- When the operator lifts the pedal of a hydraulic lifting table, this part pushes a valve ball off its seat, so that the table sinks.
- Datum: underside of the pump block, heights upward.
- Guide bore: 6 mm, up to 34 mm. A 2.5 mm passage continues to the seat at 38 mm; the ball's lowest point is at 37.6 mm.
- Rocker: pushes from below. Its face rests at -13.3 mm and rises to -10.7 mm.
- Oil returns past this part to a 5 mm cross hole at 30 mm. A 0.45 mm orifice before the valve must stay the narrowest point. No oil may leak out below.
- Return spring: 5.4 mm outside, 3.8 mm inside, between 22 and 34 mm.
- Keeper: a 1 mm washer flat on the underside, its edge 2.1 mm from the bore's axis, must limit travel both ways.
- Load: 225 bar on a seat 2.7 mm in mean diameter, 129 N.
- 1,000 a year.

The pin has to reach the ball through a 2.5 mm passage and leave room for the oil. It is turned from 100Cr6, hardened to 60 HRC because ball and rocker press on its ends, then ground to 5.96 mm to slide in the guide.

- **Needle:** 1.8 mm. It leaves 2.4 mm² in the passage, 15 times the orifice's 0.16 mm², and carries 129 N / 2.54 mm² = 51 MPa.
- **Length:** at rest the needle stands 1.2 mm below the ball and the foot 0.1 mm above the rocker, so the pin can't hold the valve open. The rocker's full lift raises the ball about 1.3 mm.
- **Stem:** 3 mm, inside the spring, which bears on the shoulder below. Oil passes around it to the cross hole.
- **Waist:** 3.5 mm across and 4 mm long. Over the 1 mm washer it allows 3 mm of travel, more than the rocker uses.
- **O-ring groove:** 17 mm up, so the seal stays below the cross hole throughout.

The part in FreeCAD (millimetres):

```python
"""Release pin. The keeper washer lies in its waist and stops it both ways.
z = 0 lies 15 above the underside of the pump block, which is at UNDER_Z."""

from math import radians, sin, sqrt
import FreeCAD as App
import Part
from FreeCAD import Vector

UNDER_Z = -15
GROOVES = {1.5: (1.15, 2), 2.5: (2, 3.1), 3: (2.4, 4)}  # O-ring cord: depth and width of its groove
PLUNGER_OUT = 1.5
COLLAR_T = 5
CRANK, CRANK_REST = 24, -45  # the rocker's arm that drives the pump: length, and angle at rest
HUB_R = 13
CAM_ROLLER = (8.01, 24, 15)
BALL_D = 6
LOWER_Z = 23
SMALL_SEAT = 2.5
BAND = 0.2  # width of a seat
RELEASE_D = 6
RELEASE_TOP = 7
RELEASE_RING_AT = 2
STEM_D = 3
STEM_TOP = 15.5
NEEDLE_D = 1.8
WAIST = 4
WAIST_D = 3.5
PRESS = 64


def seated(ball, hole):
    """Height of a ball's centre over the edge that it lies in."""
    return sqrt(ball**2 - hole**2) / 2


PUMP_STROKE = round(CRANK * (sin(radians(CRANK_REST + PRESS)) - sin(radians(CRANK_REST))), 1)
BARREL_Z = UNDER_Z - COLLAR_T
PLUNGER_Z = BARREL_Z - PLUNGER_OUT - PUMP_STROKE
SHAFT_Z = round(PLUNGER_Z - CAM_ROLLER[1] / 2 - CRANK * sin(radians(CRANK_REST)), 2)
RELEASE_Z = round(SHAFT_Z + HUB_R + 0.1, 2)
LOWER_AT = LOWER_Z + seated(BALL_D, SMALL_SEAT + 2 * BAND)
NEEDLE_Z = round(LOWER_AT - BALL_D / 2 - 1.2, 1)


def rod(d, z0, z1):
    """A round from z0 to z1."""
    return Part.makeCylinder(d / 2, z1 - z0, Vector(0, 0, z0))


def groove(inner, outer, z, width):
    """The ring to cut away for a groove from z upwards."""
    return rod(outer, z, z + width).cut(rod(inner, z, z + width))


def ring_groove(sealed_d, cord, z):
    """An O-ring groove about z, against a bore of sealed_d."""
    depth, width = GROOVES[cord]
    return groove(sealed_d - 2 * depth, sealed_d + 1, z - width / 2, width)


pin = rod(RELEASE_D - 0.04, RELEASE_Z, RELEASE_TOP)
pin = pin.fuse(rod(STEM_D, RELEASE_TOP, STEM_TOP))
pin = pin.fuse(rod(NEEDLE_D, STEM_TOP, NEEDLE_Z))
pin = pin.cut(groove(WAIST_D, RELEASE_D, UNDER_Z - WAIST, WAIST))
pin = pin.cut(ring_groove(RELEASE_D, 1.5, RELEASE_RING_AT))

result = pin.removeSplitter()
Part.show(result)
```
